Last gear of a servo train, with its shaft. Heights run from the shaft's lower end, z 0.

- Bearings: 7 mm bore, z 0–6; 10 mm bore, z 30.3–36.3.
- Driving pinion: 12 teeth, module 0.8, shift +0.5, centres 17.2 mm, teeth z 13.2–24. Above it, to z 29.8, turns a 22.9 mm wheel on the same axis, and below it, z 6.5–8.5, one of 25.6 mm.
- Shaft seal: 10 mm, z 37–38.3.
- Horn: 25-tooth spline, module 0.4, shift -0.7, pressure angle 25°, 9.95 mm over the tips, up to the shaft's end at z 47.7, held by an M5 screw.
- Sensor coupler from below: a tongue of 4.2×2 mm, entering 2.5 mm, with a 3 mm round eye at the end that lies toward the pinion at mid travel. Crush ribs make the tongue 2.3 mm across, and its eye 3.3 mm.
- Stop block in the case: flat faces, 9.6 mm and more from the axis, top at z 14, parallel to the radii at ±100° from the pinion's side and 3 mm off them.

Worst torque is 17.7 N m, and the stop must take it too. 1,200 a year, greased.

Gear, shaft and stop are one piece of 16MnCr5, so no joint between them has to carry 17.7 N m. It is turned, milled round the stop, hobbed, case-hardened and ground on the journals.

Centres of 17.2 mm at module 0.8 fix 31 teeth, with a shift of -0.5 to match the pinion. The face is 9 mm, from z 14.6 to 23.6. Above the gear the shaft is 11 mm thick, which passes the neighbouring wheel with under 0.3 mm to spare.

The stop is a dog 6 mm wide under the gear, so its flanks come up parallel to the block's faces. Its 10.9 mm radius is just inside the gear's root circle of 11.0, and the hob runs past it. The flanks end in a 0.5 mm round under the gear, which has to stay above the block's sharp top edge at z 14. With the gear's underside at z 14.3, the round would start at z 13.8 and meet that edge 0.04 mm early. So the underside is at z 14.6 and the round starts at z 14.1, which costs 0.3 mm of face, or 3%.

A neck of 8.4 mm below the spline gives the spline's hob its run-out. With the M5 thread inside, it sees about 175 MPa in torsion. Key corners are rounded to 0.5 mm, because sharp ones can crack in the quench. The sensor's keyhole is 3 mm deep, with a 0.3 mm lead-in.

The part in CadQuery (millimetres):

```python
"""Output gear. Heights are those in the case: the shaft's lower end is at z = 36. The driving pinion lies toward -x."""

import math
import cadquery as cq

LEAD_IN = 0.3
BACKLASH, CLOSE_BACKLASH = 0.03, 0.015  # off each tooth
OUTPUT_GEAR = (31, 0.8, -0.5, CLOSE_BACKLASH, 20)  # teeth, module, shift, backlash, angle
SPLINE = (25, 0.4, -0.7, CLOSE_BACKLASH, 25)
DECK_TOP = 42
QUENCH_R = 0.5
UPPER_BEARING, LOWER_BEARING = (10, 22, 6, 13.8), (7, 19, 6, 10.8)  # 6900 and 607: bore, outside, width, inner ring
UPPER_BEARING_Z, LOWER_BEARING_Z = 66.3, DECK_TOP - LOWER_BEARING[2]
END_FLOAT = 0.15
LOWER_SHOULDER_D, UPPER_SHOULDER_D = 8.2, 11
OUTPUT_GEAR_Z, OUTPUT_GEAR_T = 50.6, 9  # the round under the gear starts 0.1 above the stop block
SEAL_LAND_TOP, NECK_D, NECK_RAMP = 74.3, 8.4, 1
SPLINE_D, SPLINE_Z, SHAFT_TOP = 9.95, 79.2, 83.7
SOCKET_L, SOCKET_W, SOCKET_EYE_D, SOCKET_DEPTH = 4.6, 2.2, 3.2, 3  # a keyhole, which takes the sensor coupler one way only
DOG_R, DOG_W, DOG_Z, DOG_HUB_D = 10.9, 6, 45, 9.4  # the stop dog under the gear meets the body's stop block flat on flat
POCKET_R = 3.2
SHAFT_TAP = (5, 0.8, 10)  # diameter, pitch, depth
TAP_RUN_OUT = 2  # pitches of drilled hole under a thread


def level(z):
    return cq.Workplane("XY", origin=(0, 0, z))


def polar(r, a):
    return r * math.cos(a), r * math.sin(a)


def stop_dog():
    """The dog with its hub; at mid travel it points at the driving pinion."""
    height = OUTPUT_GEAR_Z - DOG_Z
    hub_corners = cq.selectors.BoxSelector((-DOG_HUB_D / 2, -DOG_W, DOG_Z), (0, DOG_W, OUTPUT_GEAR_Z))
    return (
        level(DOG_Z).center(-DOG_R, 0).rect(2 * DOG_R, DOG_W).extrude(height)
        .intersect(level(DOG_Z).circle(DOG_R + QUENCH_R).extrude(height))
        .union(level(DOG_Z).circle(DOG_HUB_D / 2).extrude(height))
        .edges("|Z").edges(hub_corners).fillet(POCKET_R)
    )


def keyhole():
    """The socket of the sensor coupler, with its eye toward -x."""
    end, side, eye_r = SOCKET_L / 2, SOCKET_W / 2, SOCKET_EYE_D / 2
    neck = eye_r - end + math.sqrt(eye_r**2 - side**2)  # where the slot leaves the eye
    return (
        level(LOWER_BEARING_Z)
        .moveTo(neck, -side)
        .lineTo(end - side, -side)
        .threePointArc((end, 0), (end - side, side))
        .lineTo(neck, side)
        .threePointArc((-end, 0), (neck, -side))
        .close()
        .extrude(SOCKET_DEPTH)
    )


def tip_d(gear):
    count, module, shift, backlash, angle = gear
    return module * (count + 2 + 2 * shift)


def root_d(gear):
    count, module, shift, backlash, angle = gear
    return module * (count - 2.5 + 2 * shift)


def half_tooth(gear, r):
    """Half the angle that a tooth fills at radius r."""
    count, module, shift, backlash, angle = gear
    angle, pitch_r = math.radians(angle), module * count / 2
    here = math.acos(min(pitch_r * math.cos(angle) / r, 1))
    thickness = module * (math.pi / 2 + 2 * shift * math.tan(angle)) - backlash
    return thickness / (2 * pitch_r) + math.tan(angle) - angle - math.tan(here) + here


def teeth(plane, gear, outside):
    """Involute teeth with the root fillet that a hob leaves, the first one on +x."""
    count, module, shift, backlash, angle = gear
    root, tip, step = root_d(gear) / 2, outside / 2, math.tau / count
    pitch_r, slope = module * count / 2, math.tan(math.radians(angle))
    land, roll = module * (math.pi / 4 - 1.25 * slope) + backlash / 2, (pitch_r - root) / slope
    start = math.hypot(root, roll)
    flank = [(r, half_tooth(gear, r)) for r in (start + (tip - start) * t for t in (0, 0.08, 0.25, 0.55, 1))]
    foot = [(math.hypot(root, u), step / 2 - math.atan(u / root) + (u - land) / pitch_r) for u in (0, roll / 2)]
    side = foot + flank
    outline = plane.moveTo(*polar(root, -foot[0][1]))
    for k in range(count):
        middle = k * step
        up = [polar(r, middle - a) for r, a in side]
        down = [polar(r, middle + a) for r, a in reversed(side)]
        outline = (
            outline
            .threePointArc(up[1], up[2])
            .spline(up[3:], includeCurrent=True)
            .threePointArc(polar(tip, middle), down[0])
            .spline(down[1:5], includeCurrent=True)
            .threePointArc(down[5], down[6])
            .threePointArc(polar(root, middle + step / 2), polar(root, middle + step - foot[0][1]))
        )
    return outline.close()


def turned(profile, rounded=()):
    """A round piece from its half section (radius, height); rounded: its corners that the quench would crack."""
    section = cq.Sketch().polygon([*profile, profile[0]])
    for r, z in rounded:
        section = section.reset().vertices(cq.selectors.NearestToPointSelector((r, z, 0))).fillet(QUENCH_R)
    return cq.Workplane("XZ").placeSketch(section.reset()).revolve(360, (0, 0, 0), (0, 1, 0))


def tapped_profile(tap):
    """A blind thread at its major diameter, over its drilled hole, from z = 0 down."""
    d, pitch, depth = tap
    core, drilled = (d - pitch) / 2, depth + TAP_RUN_OUT * pitch
    point = core / math.tan(math.radians(70))
    return [(0, 0), (0, -drilled - point), (core, -drilled), (core, -depth), (d / 2, -depth), (d / 2, 0)]


SHAFT_ROOTS = [(LOWER_SHOULDER_D / 2, DOG_Z), (DOG_R, OUTPUT_GEAR_Z), (UPPER_SHOULDER_D / 2, OUTPUT_GEAR_Z + OUTPUT_GEAR_T), (NECK_D / 2, SPLINE_Z)]


def shaft_profile():
    """The outside of the output gear and shaft, from the sensor end up."""
    low, high, tip, c = LOWER_BEARING[0] / 2, UPPER_BEARING[0] / 2, tip_d(OUTPUT_GEAR) / 2, LEAD_IN
    gear_top, shoulder = OUTPUT_GEAR_Z + OUTPUT_GEAR_T, UPPER_BEARING_Z - END_FLOAT
    return [(low - c, LOWER_BEARING_Z), (low, LOWER_BEARING_Z + c), (low, DECK_TOP), (LOWER_SHOULDER_D / 2, DECK_TOP),
            (LOWER_SHOULDER_D / 2, DOG_Z), (DOG_R, DOG_Z), (DOG_R, OUTPUT_GEAR_Z), (tip - c, OUTPUT_GEAR_Z), (tip, OUTPUT_GEAR_Z + c),
            (tip, gear_top - c), (tip - c, gear_top), (UPPER_SHOULDER_D / 2, gear_top), (UPPER_SHOULDER_D / 2, shoulder), (high, shoulder),
            (high, SEAL_LAND_TOP), (NECK_D / 2, SEAL_LAND_TOP + NECK_RAMP), (NECK_D / 2, SPLINE_Z), (SPLINE_D / 2, SPLINE_Z),
            (SPLINE_D / 2, SHAFT_TOP - c), (SPLINE_D / 2 - c, SHAFT_TOP)]


round_the_dog = (
    level(DOG_Z).circle(2 * DOG_R).extrude(OUTPUT_GEAR_Z - DOG_Z)
    .cut(stop_dog())
    .faces(">Z").edges().fillet(QUENCH_R)
)
shaft = turned([(0, LOWER_BEARING_Z), *shaft_profile(), (0, SHAFT_TOP)], SHAFT_ROOTS).cut(round_the_dog)
for gear, outside, start, end in ((OUTPUT_GEAR, tip_d(OUTPUT_GEAR), OUTPUT_GEAR_Z, OUTPUT_GEAR_Z + OUTPUT_GEAR_T),
                                  (SPLINE, SPLINE_D, SPLINE_Z, SHAFT_TOP)):
    round_the_teeth = teeth(level(start - QUENCH_R).circle(outside), gear, outside + BACKLASH)
    shaft = shaft.cut(round_the_teeth.extrude(end - start + QUENCH_R))
# Thread of the horn screw and socket of the sensor coupler
shaft = shaft.cut(turned(tapped_profile(SHAFT_TAP)).translate((0, 0, SHAFT_TOP)))
shaft = shaft.cut(keyhole())
# The socket's lead-in guides the tongue, and squeezes its ribs without shaving them
socket_rim = shaft.faces("<Z").val().innerWires()[0].Edges()
shaft = shaft.newObject(socket_rim).chamfer(LEAD_IN)

result = shaft
```
